- Two of these clamp the fixed outer race of a robot arm's turntable bearing, one from below and one from above. They also centre it.
- Outer race: 100 outside, 93 inside, 10 wide. The turning inner race ends at 87 across.
- A turning disc, 89 across, lies in the ring's own plane.
- The lower ring stands on four M4 standoffs, 7 across flats, on a 105 circle at 90° steps. The upper ring is drawn down to the same four.
- The swinging arm passes 5 mm above the race's upper face. Screw heads are 2.2 high.
- Tipping moment 1.21 N m held, 2.5 N m at worst.
- Assemblers work without gauges.
- 4,000 a year.

Above the race there are 5 mm, and the screw heads take 2.2 of them. A 2 mm ring leaves 0.8 mm of air.

A flat ring would clamp the race but let it sit up to 0.7 mm off centre between the screws. I start from 3 mm 5052-H32, laser-cut, and mill it down to 2 mm except for a collar 1 mm high. The collar's 100.03 mm bore seats the race, so it centres itself as the screws go in. The collar breaks off at the four screws.

The ring's bore is 91 mm. That covers the outer race's full face, stays 2 mm outside the inner race and leaves 1 mm round the turning disc. The outline is an octagon, 124 mm across flats, with a flat outside each screw.

The screws stand outside the race, over air, so they must be drawn gently or the ring bends. One drawing serves both places, as the upper ring is the lower one turned over. Finish is anodising.

CAD program (build123d, mm):

```python
"""Bearing ring. The collar is the seat of the 6816 bearing's outer race."""

import math
from build123d import *

THICK = 2  # the ring without its collar
CLEAR_M4 = 4.5
PLATE_CORNER = 2
BEARING_OD = 100
RING_AF, RING_BORE, RING_PCD = 124, 91, 105
COLLAR_H, COLLAR_W, COLLAR_GAP = 1, 2, 10  # the low collar centres the race, and breaks off at the screws
RING_SEAT = BEARING_OD + 0.03


def polar(r, degrees):
    return r * math.cos(math.radians(degrees)), r * math.sin(math.radians(degrees))


STANDOFFS = [polar(RING_PCD / 2, 45 + 90 * k) for k in range(4)]


def collar(bore, first_screw):
    """Four arcs between the screws."""
    with BuildSketch() as arcs:
        Circle(bore / 2 + COLLAR_W)
        Circle(bore / 2, mode=Mode.SUBTRACT)
        with PolarLocations(bore / 2, 4, first_screw):
            Rectangle(COLLAR_GAP, COLLAR_GAP, mode=Mode.SUBTRACT)
    return arcs.sketch


def ring_blank():
    with BuildPart() as blank:
        with BuildSketch() as outline:
            RegularPolygon(RING_AF / 2, 8, major_radius=False, rotation=22.5)
            fillet(outline.vertices(), PLATE_CORNER)
        extrude(amount=THICK + COLLAR_H)
        Hole(RING_BORE / 2)
        with Locations(*STANDOFFS):
            Hole(CLEAR_M4 / 2)
    return blank.part


with BuildPart() as ring:
    add(ring_blank())
    with BuildSketch(Plane.XY.offset(THICK)):
        Circle(RING_AF)
        add(collar(RING_SEAT, 45), mode=Mode.SUBTRACT)
    extrude(amount=COLLAR_H, mode=Mode.SUBTRACT)

result = ring.part
```
